A robot carriage finds its home position when an M18 inductive switch, looking straight down, meets a fixed steel target near the front of the bed. The target hangs on the vertical outer face of a steel bar that has two M6 threads, 180 mm apart and 8 mm above the bar's underside; from the midpoint between them, the switch runs along a line 105 mm outward with its face 15 mm lower, needs a 4 mm gap and a target 24 mm wide, and must switch 55 mm to the rear. A toothed rack overhangs the bar's face from 8 mm above the threads, chips and coolant mist fall on everything, and we need 100 a year.

The switch needs a flat steel surface 19 mm below the threads: 15 mm down to its face and 4 mm of gap. One piece of 6 mm S235, laser-cut and folded once, gives both the surface and the leg that holds it.

The horizontal part reaches 130 mm out from the bar. The target has to extend to 105 + 12 = 117 mm, so 13 mm remains beyond it. It is 110 mm long and centred between the threads, which puts its rear edge at the required 55 mm. Its outer corners have a 15 mm radius, since it sticks out where people walk.

The leg widens to 220 mm to reach both threads and has 6.6 mm holes. Its top edge stands 7 mm above their centres, which leaves 1 mm under the overhanging rack.

CAD program (OpenSCAD, mm):

```openscad
// Switch flag.

$fn = 96;
eps = 0.01;

GAUGE = 325;  // centre line to each beam and rail
BEAM_W = 120;
BEAM_OUT = GAUGE + BEAM_W / 2;
BAR_W = 80;
FLAG_T = 6;
FLAG_TOP = 235;
FLAG_OUT = 595;
FLAG_L = 110;
FLAG_LEG = 220;
FLAG_R = 15;
FLAG_SCREW_Z = 254;
FLAG_SCREW_PITCH = 180;
CLEAR_M6 = 6.6;
SIDES = [-1, 1];

FLAG_X = BEAM_OUT + BAR_W;
FLAG_DROP = FLAG_TOP - FLAG_SCREW_Z;
FLAG_REACH = FLAG_OUT - FLAG_X;
LEG_TOP = 7;
LEG_BOTTOM = -10;

function arc(centre, r, from, to, steps = $fn / 4) =
    [for (i = [0:steps])
        let (a = from + (to - from) * i / steps)
        centre + r * [cos(a), sin(a)]];

// Section of a sheet of thickness t, folded with an inner radius of t.
module folded(t, top, drop, reach) {
    bend = [2 * t, drop + t];
    polygon(concat(
        [[0, top]],
        arc(bend, 2 * t, 180, 270),
        [[reach, drop - t], [reach, drop]],
        arc(bend, t, 270, 180),
        [[t, top]]
    ));
}

// Outline of the flag from above, with rounded outer corners.
module outline() {
    hull() {
        translate([-1, -FLAG_L / 2])
            square([2, FLAG_L]);
        for (side = SIDES)
            translate([FLAG_REACH - FLAG_R, side * (FLAG_L / 2 - FLAG_R)])
                circle(FLAG_R);
    }
}

difference() {
    union() {
        intersection() {
            rotate([90, 0, 0])
                linear_extrude(FLAG_L + 2, center = true)
                    folded(FLAG_T, LEG_TOP, FLAG_DROP, FLAG_REACH + 1);
            translate([0, 0, FLAG_DROP - FLAG_T - 1])
                linear_extrude(LEG_TOP - FLAG_DROP + FLAG_T + 2)
                    outline();
        }
        translate([0, -FLAG_LEG / 2, LEG_BOTTOM])
            cube([FLAG_T, FLAG_LEG, LEG_TOP - LEG_BOTTOM]);
    }
    for (side = SIDES)
        translate([-eps, side * FLAG_SCREW_PITCH / 2, 0])
            rotate([0, 90, 0])
                cylinder(d = CLEAR_M6, h = FLAG_T + 2 * eps);
}
```
